Each drone arm ends in an upright pod with a motor at either end. Design the pod's body: 100 a year, in salt spray.

Datum: the pod's centre, z along its axis. The arm, 50 mm square with 5 mm corners, enters from one side, rising 8° outward through the datum. It is bonded into a socket inside the pod, 71.6 mm across and 72 mm high.

Each motor mount plugs in 14 mm deep: 73.0 mm across for the first 7 mm, then 72.3 mm. Its O-ring, 73 mm outside on a 70 mm groove, sits 11.2 mm deep. Its four M3 threads lie 4.5 mm deep, at 45° to the arm. Its flange is 75 mm across.

Opposite the arm sits a lamp with a 3 mm lead at z 0 and 2.9 mm screws at z ±27. The rotors turn 73 mm beyond the ends and should be 290 to 370 mm apart. Together they lift up to 140 N.

The mounts' flanges set the outside at 75 mm. A length of 176 mm puts the rotors 322 mm apart. 6061 tube with a 1.5 mm wall is ample for 140 N, and it resists salt once coated.

The ends are bored in two steps. The first 8 mm are 73.1 mm wide, so the O-ring slides past the screw holes without being cut. Behind them the bore narrows to 72.4 mm and squeezes the ring by 0.3 mm, a fifth of its cord. The wall is thinnest at the mouth, 0.95 mm behind a short lead-in chamfer.

The arm's window is 50.4 mm square, milled at 8° through one side only, with 0.2 mm all round for resin. About three quarters of the circumference stays whole beside it. An 8 mm hole for the lamp's lead and two 3.4 mm screw holes sit on the opposite side.

Turning gives the bores their fit; the window and small holes follow in fixtures.

The part in CadQuery (millimetres):

```python
"""Pod tube."""

import cadquery as cq

DIHEDRAL = 8
CLEAR = {3: 3.4, 4: 4.5, 5: 5.5, 6: 6.6}  # clearance holes, ISO 273
BOND = 0.2  # glue line
ARM_W = 50
ARM_R = 5
POD_D, POD_WALL, POD_L = 75, 1.5, 176
POD_MOUTH, POD_SEAT = (73.1, 8), (72.4, 15)  # bore and depth: the O-ring passes the screw holes freely and seals behind them
LIGHT_SCREW_Z = 27
LIGHT_HOLE = 8
MOUNT_SCREW_Z = -4.5

ARM_PLANE = cq.Workplane("XZ").transformed(rotate=(DIHEDRAL, 0, 0)).plane  # across the arm, in the pod's coordinates; its normal points inboard


def arm_section(more=0.0):
    return cq.Sketch().rect(ARM_W + 2 * more, ARM_W + 2 * more).vertices().fillet(ARM_R + more)


POD_BORE = [(POD_MOUTH[0] + 0.6, 0), (POD_MOUTH[0], -0.6), (POD_MOUTH[0], -POD_MOUTH[1]), (POD_SEAT[0], -POD_MOUTH[1] - 1), (POD_SEAT[0], -POD_SEAT[1])]  # diameter, z

tube = cq.Workplane("XY").circle(POD_D / 2).circle(POD_D / 2 - POD_WALL).extrude(POD_L / 2, both=True)

bore = (
    cq.Workplane("XZ")
    .polyline([(d / 2, POD_L / 2 + z) for d, z in ((0, 0), *POD_BORE, (0, -POD_SEAT[1]))])
    .close()
    .revolve(360, (0, 0, 0), (0, 1, 0))
)
tube = tube.cut(bore).cut(bore.mirror("XY"))

arm = cq.Workplane(ARM_PLANE).placeSketch(arm_section(BOND)).extrude(POD_D)
tube = tube.cut(arm)

mount_holes = (
    cq.Workplane("YZ")
    .pushPoints([(0, b * (POD_L / 2 + MOUNT_SCREW_Z)) for b in (-1, 1)])
    .circle(CLEAR[3] / 2)
    .extrude(POD_D, both=True)
)
for angle in (45, 135):
    tube = tube.cut(mount_holes.rotate((0, 0, 0), (0, 0, 1), angle))

light_hole = cq.Workplane("XZ").circle(LIGHT_HOLE / 2).extrude(-POD_D)
light_screws = (
    cq.Workplane("XZ")
    .pushPoints([(0, -LIGHT_SCREW_Z), (0, LIGHT_SCREW_Z)])
    .circle(CLEAR[3] / 2)
    .extrude(-POD_D)
)
tube = tube.cut(light_hole).cut(light_screws)

result = tube
```
